When a loaded carrier turns on the spot, its tyres push sideways and bend the lower rail of each wheel unit. This part stiffens that rail around its pivot.

- The rail is a channel, 50 mm high, 30 mm deep, 4 mm thick, open toward the part.
- A 40 mm pivot shaft passes through at mid-height and is welded to the part.
- A 55 mm thrust washer on the shaft runs flat against the part's outer face.
- A 25 mm stud comes out of the rail 158 mm behind the shaft and 8 mm below its axis, on left and right units alike.
- The axle bolts, 498 mm either side of the shaft, must stay reachable.
- Tyre forces of 840 N at each axle act in opposite directions.
- 600 a year, in mud and rain; one piece for both sides is preferred.

A channel is weak sideways because its flanges end in free edges. Joining those edges turns it into a box. If this rail took the whole 840 x 498 mm = 418 N m, the bare channel would see about 244 MPa at its flange tips. With a 3 mm plate across them it is about 77 MPa, taken beside the pivot hole.

The plate is 520 mm long, which covers the middle and leaves the axle bolts free. The rail's highest stress then lies just past the plate's ends, where the channel is bare again: 840 x 238 mm = 200 N m, or about 117 MPa at the flange tips. At 56 mm high it laps the rail by 3 mm above and below, which gives a ledge for the weld. I use S355, as for other loaded frame parts.

The 40.3 mm shaft hole is countersunk to 44 mm on the outside. The weld lies in that chamfer and is dressed flush, so the thrust washer runs on a flat face. The stud's hole is cut at both ends, so the same plate fits left and right. Laser cutting does all but the countersink.

CAD program (build123d, mm):

```python
"""Pivot plate."""

from build123d import *

SIDES = ENDS = (-1, 1)
TYRE_D = 510
AXLE_Z = TYRE_D / 2
RAIL_H = 50
MEMBER = 40
MEMBER_XS = (-420, -100, 100, 420)
PIVOT_D = 40
PIVOT_PLATE, PLATE_HOLE, PLATE_CHAMFER = (520, RAIL_H + 6, 3), PIVOT_D + 0.3, 44  # it closes the inner rail's middle into a box
BOSS_L = 54
DRY_BUSH = (23, 15, 30, 1.5)
CHEEK_T = 4
CHEEK_GAP = BOSS_L + 2 * DRY_BUSH[3] + 1
STUD_D = 25
DROP_LEAN = 5
BEAM_X = MEMBER_XS[1] - MEMBER / 2 - CHEEK_T - CHEEK_GAP / 2
STUD_X, STUD_Z = BEAM_X - DROP_LEAN, 247


def slab(length, width, thickness, radius=3):
    with BuildPart() as part:
        with BuildSketch():
            RectangleRounded(length, width, radius)
        extrude(amount=thickness)
    return part.part


with BuildPart() as plate:
    add(slab(*PIVOT_PLATE))
    with Locations(*[(e * STUD_X, STUD_Z - AXLE_Z) for e in ENDS]):  # for the stud, at either end so that one plate fits both sides
        Hole(STUD_D / 2 + 0.15)
    with Locations((0, 0, PIVOT_PLATE[2])):
        CounterSinkHole(PLATE_HOLE / 2, PLATE_CHAMFER / 2, counter_sink_angle=90)

result = plate.part
```
